This part carries a robot's wheel axle outside the chassis wall. Four per robot, 40 a year.

Datum: the wall's outer face on the axle's line, z outward. The wall is 2.5 mm thick with a 50.8 mm hole, and gets a 0.5 mm gasket. Behind it, from z -2.5, is the motor's bell, bored 50 mm, to which the axle must line up. The bell has four M6 threads on a 68 mm circle at 45°. Two M4 cap heads, 7 mm across and 4 mm high, stand on the wall on that circle at 90° and 270°.

The axle runs in two 6004 bearings (20 x 42 x 12) at z -6 to 6 and 19 to 31, with its collar between them. A 25 x 35 x 7 lip seal keeps out dust and water. The hub starts at z 43.5. Worst loads: 443 N down at z 54, 354 N sideways at radius 125.

Everything here is round and must be concentric, so it is turned from 6061 bar and anodised, with the fits masked.

Both bearings share one 42 mm bore, open from the inner end to a shoulder at z 31, so spigot and seats are cut in one chucking. The outer bearing rests on the shoulder. A circlip groove, 44.5 x 1.85 mm at z -6, holds the inner one, and the axle's collar is trapped between them. Together the loads put 2,730 N on the outer bearing and 2,280 N on the inner.

The 49.95 mm spigot reaches through the wall, 9.5 mm into the bell, and lines the axle up with the motor. Beyond the shoulder a 35 mm bore takes the seal. The nose is 56 mm across and ends at 41.5, 2 mm short of the hub.

The flange is 82 mm across and 6 mm thick, with four 6.6 mm holes. Two 7.5 mm holes drop over the M4 heads and set its angle.

The model, in FreeCAD:

```python
"""Bearing housing."""

import math
import FreeCAD as App
import Part
from FreeCAD import Vector


def polar(radius, angle):
    return radius * math.cos(math.radians(angle)), radius * math.sin(math.radians(angle))


def circle(d, count, start=45):
    """Spots on a bolt circle."""
    return [polar(d / 2, start + 360 * k / count) for k in range(count)]


CLEAR = {3: 3.4, 4: 4.5, 5: 5.5, 6: 6.6, 8: 9}  # ISO 273 medium
EDGE = 0.5  # lead-in chamfers
WHEEL_BEARING = (20, 27, 42, 12)  # 6004: bore, between the rings, outside, width
BEARING_ZS = (-6, 19)
PAPER_T = 0.5
HOUSING_D, HOUSING_NOSE = 56, 41.5
FLANGE_D, FLANGE_T, FLANGE_SCREWS = 82, 6, circle(68, 4)
SPIGOT_D = 50
SPIGOT_END = -12
SPIGOT_PLAY = 0.05
BORE_GROOVE_D = 44.5
BORE_GROOVE_W = 1.85
SEAL_D = 35
BELL_SCREWS = circle(68, 2, 90)
BELL_HEAD_HOLE = 7.5


def chamfered(half_section):
    """Corners are (radius, z); a third number chamfers that corner."""
    spots = [Vector(corner[0], 0, corner[1]) for corner in half_section]
    points = []
    for k, corner in enumerate(half_section):
        here = spots[k]
        near = [spots[(k + step) % len(spots)] for step in (-1, 1)]
        points += [here + (other - here).normalize() * corner[2] for other in near] if len(corner) > 2 else [here]
    return points


def turned(*half_section):
    points = chamfered(half_section)
    face = Part.Face(Part.makePolygon(points + points[:1]))
    return face.revolve(Vector(0, 0, 0), Vector(0, 0, 1), 360)


def bore(shape, d, z0, z1, spots=((0, 0),)):
    for x, y in spots:
        shape = shape.cut(Part.makeCylinder(d / 2, z1 - z0, Vector(x, y, z0)))
    return shape


def housing_outside():
    """From the spigot's end to the nose."""
    spigot, top = (SPIGOT_D - SPIGOT_PLAY) / 2, PAPER_T + FLANGE_T
    return [(spigot, SPIGOT_END, EDGE), (spigot, PAPER_T), (FLANGE_D / 2, PAPER_T, EDGE), (FLANGE_D / 2, top, EDGE), (HOUSING_D / 2, top), (HOUSING_D / 2, HOUSING_NOSE, 1)]


def housing_inside():
    seat, shoulder = WHEEL_BEARING[2] / 2, BEARING_ZS[1] + WHEEL_BEARING[3]
    return [(seat, SPIGOT_END, EDGE), (seat, shoulder), (SEAL_D / 2, shoulder), (SEAL_D / 2, HOUSING_NOSE, EDGE)]


housing = turned(*housing_outside(), *housing_inside()[::-1])
housing = bore(housing, BORE_GROOVE_D, BEARING_ZS[0] - BORE_GROOVE_W, BEARING_ZS[0])
housing = bore(housing, CLEAR[6], PAPER_T, PAPER_T + FLANGE_T, FLANGE_SCREWS)
housing = bore(housing, BELL_HEAD_HOLE, PAPER_T, PAPER_T + FLANGE_T, BELL_SCREWS)

result = housing
Part.show(result)
```
